- Front end of a small servo motor: it bolts the motor to a machine and holds the shaft's fixed bearing. Datum: mounting face, Z rearward.
- Machine: 40 mm square flange; pilot 30 h7, 2.5 high; two M4 socket screws from behind, on a 46 mm circle at 45° and 225°.
- Bearing 8 x 19 x 6, front face at Z -1.5, then a DIN 472 ring 19 x 1; 0.02 play in all. The inner ring (11.5 across) must be reachable from the front.
- Housing: face at Z 8, bore 36.6, 4.5 deep. A 2 mm dowel stands 2 proud at (12.3, -17.5).
- Two M3 tie screws on the 46 mm circle at 135° and 315°, tips at Z 2.5.
- Windings reach forward to Z 7.9 out to radius 16.8, and to Z 8.9 near radius 11.6.
- Loads: 112 N radial, 39 N axial either way, plus a steady 18 N forward.
- 20,000 a year.

The flange, hub and hollow for the windings are one shape with many levels, and 20,000 a year pays for a die. So it is die-cast in A380, with 0.4 mm of stock where it is turned.

The bearing sits partly inside the pilot, which shortens the overhang. A lip 1 mm thick takes the outward pull; its 15 mm hole leaves the inner ring open to a support sleeve. Behind the bearing, the groove's far flank lies 7.02 mm from the lip, and 1.5 mm of full seat backs it. The hub ends at Z 7.32, which is 1.6 mm short of the coils.

A spigot of 36.58 mm, 2.6 high, centres in the housing with 0.02 play. The dowel's hole is 2.1 mm.

Two corners are cut back to ears 5 mm thick, so that the M4 heads sit behind them. The other two keep the full 8 mm and give the M3 screws 5.5 mm of thread.

The part in OpenSCAD (millimetres):

```openscad
// Front bracket.

$fn = 96;
eps = 0.01;

FRAME = 40;
CORNER = 1.2;                   // broken corners
RELIEF = 8.8;                   // the two corners that are cut back for the mounting screws
GROOVE_R = 3.7;                 // passes the head of an M4 socket screw
BOLT_CIRCLE = 46;
MOUNT_ANGLES = [45, 225];
TIE_ANGLES = [135, 315];
MOUNT_HOLE = 4.5;
TIE_THREAD = 3;
PILOT_D = 29.99;
PILOT_H = 2.5;
EAR = 5;
LEAD_IN = 0.3;
STOCK = 0.4;                    // on the turned faces of the die castings
SPIGOT_H = 2.6;                 // each bracket centres in the housing on a land of 2
DOWEL_AT = [12.3, -17.5];
DOWEL_L = 5;
DOWEL_IN = 3;
DOWEL_HOLE = 2.1;
DOWEL_ROOM = 0.7;
HOUSING_Z = 8;
FRONT_DRAFT = 1.7;
FRONT_REGISTER = 36.6;
FRONT_ROOM_R = 17.4;
REGISTER_PLAY = 0.02;
FRONT_BEARING = [8, 19, 6];
FRONT_BEARING_Z = -1.5;
FRONT_SEAT_D = 19;              // seat JS7, a push fit
CLIP_GROOVE_D = 20;             // DIN 472, 19 x 1
CLIP_GROOVE_W = 1.1;
CLIP_T = 1;
CLIP_MARGIN = 1.5;
CLIP_Z = FRONT_BEARING_Z + FRONT_BEARING[2];
CLIP_PLAY = 0.02;
CLIP_GROOVE_END = CLIP_Z + CLIP_T + CLIP_PLAY;          // this flank sets the shaft's end play
CLIP_GROOVE_Z = CLIP_GROOVE_END - CLIP_GROOVE_W;        // this one lies under the bearing's chamfer
FRONT_HUB_R = 11.6;
FRONT_FLOOR_Z = 3;
FRONT_HUB_END = CLIP_GROOVE_END + CLIP_MARGIN + LEAD_IN;    // 1.6 short of the coils
FRONT_SHAFT_HOLE = 15;          // passes the sleeve that backs the inner ring while the rotor is pressed in

SWING = FRAME * 0.75;           // beyond the corners

seat = FRONT_SEAT_D / 2;
spigot = (FRONT_REGISTER - REGISTER_PLAY) / 2;
top = HOUSING_Z + SPIGOT_H;
hole = FRONT_SHAFT_HOLE / 2;
pilot = PILOT_D / 2;
gap = (FRONT_HUB_R + FRONT_ROOM_R) / 2;

// The square of the body with its corners broken, its walls leaning in by the draft angle.
module frame() {
    height = HOUSING_Z + 2 * STOCK;
    translate([0, 0, -STOCK])
        hull()
            for (a = [0, 90, 180, 270]) {
                r = a % 180 == 0 ? 1 : 0.8;
                x = FRAME / 2 - r;
                y = FRAME / 2 - CORNER - r * tan(22.5);
                rotate(a)
                    for (p = [[x, y], [y, x]])
                        translate(p)
                            cylinder(h = height, r1 = r, r2 = r - height * tan(FRONT_DRAFT));
            }
}

// What is cut from a corner behind the flange's ear, for a corner on +X.
module relief() {
    land = (FRAME - RELIEF) / sqrt(2) - 0.2;
    r = GROOVE_R + 0.15;
    height = HOUSING_Z + STOCK - EAR;
    lean = tan(3);
    translate([0, 0, EAR]) {
        rotate([90, 0, 0])
            linear_extrude(height = 18, center = true)
                polygon([[land + height * lean, 0], [land + 9, 0],
                         [land + 9, height + eps], [land - eps * lean, height + eps]]);
        translate([BOLT_CIRCLE / 2, 0, 0])
            cylinder(h = height + eps, r1 = r - height * lean, r2 = r + eps * lean);
    }
}

// The cast room around the hub, by (r, z); its walls run on to twice their height.
module room_section() {
    offset(r = 1) offset(delta = -1)
        polygon([[FRONT_HUB_R - 0.4, 2 * (FRONT_HUB_END + STOCK) - FRONT_FLOOR_Z],
                 [FRONT_HUB_R + 0.4, FRONT_FLOOR_Z],
                 [FRONT_ROOM_R - 0.5, FRONT_FLOOR_Z],
                 [FRONT_ROOM_R + 0.5, 2 * (top + STOCK) - FRONT_FLOOR_Z]]);
}

// Half the section of the turned piece, by corners (r, z).
module turned_section() {
    difference() {
        polygon([[hole, -PILOT_H], [pilot - LEAD_IN, -PILOT_H], [pilot, LEAD_IN - PILOT_H], [pilot, 0],
                 [SWING, 0], [SWING, HOUSING_Z],
                 [spigot, HOUSING_Z], [spigot, top - LEAD_IN], [spigot - LEAD_IN, top], [gap, top],
                 [gap, FRONT_HUB_END], [seat + LEAD_IN, FRONT_HUB_END], [seat, FRONT_HUB_END - LEAD_IN],
                 [seat, CLIP_GROOVE_END], [CLIP_GROOVE_D / 2, CLIP_GROOVE_END],
                 [CLIP_GROOVE_D / 2, CLIP_GROOVE_Z], [seat, CLIP_GROOVE_Z],
                 [seat, FRONT_BEARING_Z], [hole, FRONT_BEARING_Z]]);
        room_section();
    }
}

// The outside of the bracket, with stock for the pilot and the spigot.
module blank() {
    difference() {
        frame();
        for (a = MOUNT_ANGLES)
            rotate(a) relief();
    }
    translate([0, 0, -PILOT_H - STOCK])
        cylinder(h = PILOT_H + top + 2 * STOCK, r = spigot + STOCK);
}

module bolt_holes(angles, d) {
    for (a = angles)
        rotate(a)
            translate([BOLT_CIRCLE / 2, 0, -1])
                cylinder(h = HOUSING_Z + 2, d = d);
}

difference() {
    intersection() {
        blank();
        rotate_extrude($fn = 192) turned_section();
    }
    bolt_holes(MOUNT_ANGLES, MOUNT_HOLE);
    bolt_holes(TIE_ANGLES, TIE_THREAD);
    dowel_depth = DOWEL_L - DOWEL_IN + DOWEL_ROOM;
    translate([DOWEL_AT[0], DOWEL_AT[1], HOUSING_Z - dowel_depth])
        cylinder(h = dowel_depth + eps, d = DOWEL_HOLE);
}
```
